A bracket is wanted between a camera head and the servo that tilts it, from 30° down to 80° up.

Use the tilt axis as datum: x along it, y up, z along the view.
- The servo drives a disc on one side and has a free disc on the other. Their outer faces lie at x = ±19. Each has an 8 mm boss, 2 mm high, and M2 threads every 45° on a 16 mm circle.
- The servo's case, which stands still, reaches 14.25 mm fore and aft, 11.25 mm up (upper edges chamfered by 2.2) and 35 mm down.
- The head's flat underside is at y = 22, with M3 threads at x = ±13.5, z = ±15.
- A 2.2 mm lead climbs into the head at x = 29.

The head weighs about 1 kg, centred 57 mm above the axis. It must lift off the servo without dismantling either. Water splashes on it. One per crawler: 40 a year.

Legs 38 mm apart must meet both discs squarely, or the servo's bearings are strained. At 40 a year I mill the bracket from solid 6061, which holds that better than a bend, and anodise it against water.

Each leg is 4 mm thick and 24 mm wide. An 8 mm slot, open at the bottom, lets it slide down over the disc's boss and centres it there. So the head lifts off once the M2 screws are out. Each leg has three of them; a fourth would fall in the slot.

The top plate is 2.5 mm thick, with its underside 19.5 mm from the axis. As the head tilts, the plate swings round the servo, whose upper corners reach 16.9 mm. Even the 1.65 mm heads of low M3 screws clear them.

The plate is 54 mm wide and ends 0.9 mm short of the lead. The 1 kg head asks 9.8 N × 57 mm = 0.56 N m through the driven leg, a small load for three screws.

The part in FreeCAD (millimetres):

```python
"""Yoke. The U-bracket, in the head's axes; its origin lies on the tilt axis."""

import FreeCAD as App
import Part
from FreeCAD import Vector
from math import cos, radians, sin

LEFT = -1
RIGHT = 1
SIDES = (LEFT, RIGHT)
CLEAR = {2: 2.4, 2.5: 2.9, 3: 3.4, 4: 4.5, 5: 5.5, 6: 6.6}
SERVO_DEPTH = 34
HORN_T = 2
HORN_BOSS = 8
HORN_PCD = 16
OPTIC_H = 57
YOKE_PLATE, YOKE_LEG, YOKE_TOE = (54, 40, 2.5), (4, 24), 4.5
YOKE_SCREWS = [(x, z) for x in (-13.5, 13.5) for z in (-15, 15)]
HEAD_H = 70


def on_circle(pcd, count=4, start=45):
    return [(pcd / 2 * cos(radians(start + 360 * k / count)), pcd / 2 * sin(radians(start + 360 * k / count))) for k in range(count)]


YOKE_HOLES = on_circle(HORN_PCD, 4, 0)[:3]

width, length, thick = YOKE_PLATE
top, inner, half = OPTIC_H - HEAD_H / 2, SERVO_DEPTH / 2 + HORN_T, YOKE_LEG[1] / 2

plate = Part.makeBox(width, thick, length, Vector(-width / 2, top - thick, -length / 2))
part = plate.makeFillet(3, [e for e in plate.Edges if e.BoundBox.YLength > thick / 2])

for side in SIDES:
    x = side * inner
    slot = HORN_BOSS / 2
    sides = Part.makePolygon([
        Vector(x, 0, slot),
        Vector(x, -YOKE_TOE, slot),
        Vector(x, -YOKE_TOE, half),
        Vector(x, top, half),
        Vector(x, top, -half),
        Vector(x, -YOKE_TOE, -half),
        Vector(x, -YOKE_TOE, -slot),
        Vector(x, 0, -slot),
    ])
    slot_end = Part.Arc(Vector(x, 0, -slot), Vector(x, slot, 0), Vector(x, 0, slot)).toShape()
    profile = Part.Face(Part.Wire(sides.Edges + [slot_end]))
    leg = profile.extrude(Vector(side * YOKE_LEG[0], 0, 0))
    toes = [
        e for e in leg.Edges
        if abs(e.CenterOfMass.y + YOKE_TOE) < 0.01 and abs(abs(e.CenterOfMass.z) - half) < 0.01
    ]
    leg = leg.makeFillet(4, toes)
    for z, y in YOKE_HOLES:
        leg = leg.cut(Part.makeCylinder(1.1, YOKE_LEG[0] + 2, Vector(x - side, y, z), Vector(side, 0, 0)))
    part = part.fuse(leg)
part = part.removeSplitter()

for x, z in YOKE_SCREWS:
    part = part.cut(Part.makeCylinder(CLEAR[3] / 2, thick + 2, Vector(x, top + 1, z), Vector(0, -1, 0)))

result = part
Part.show(result)
```
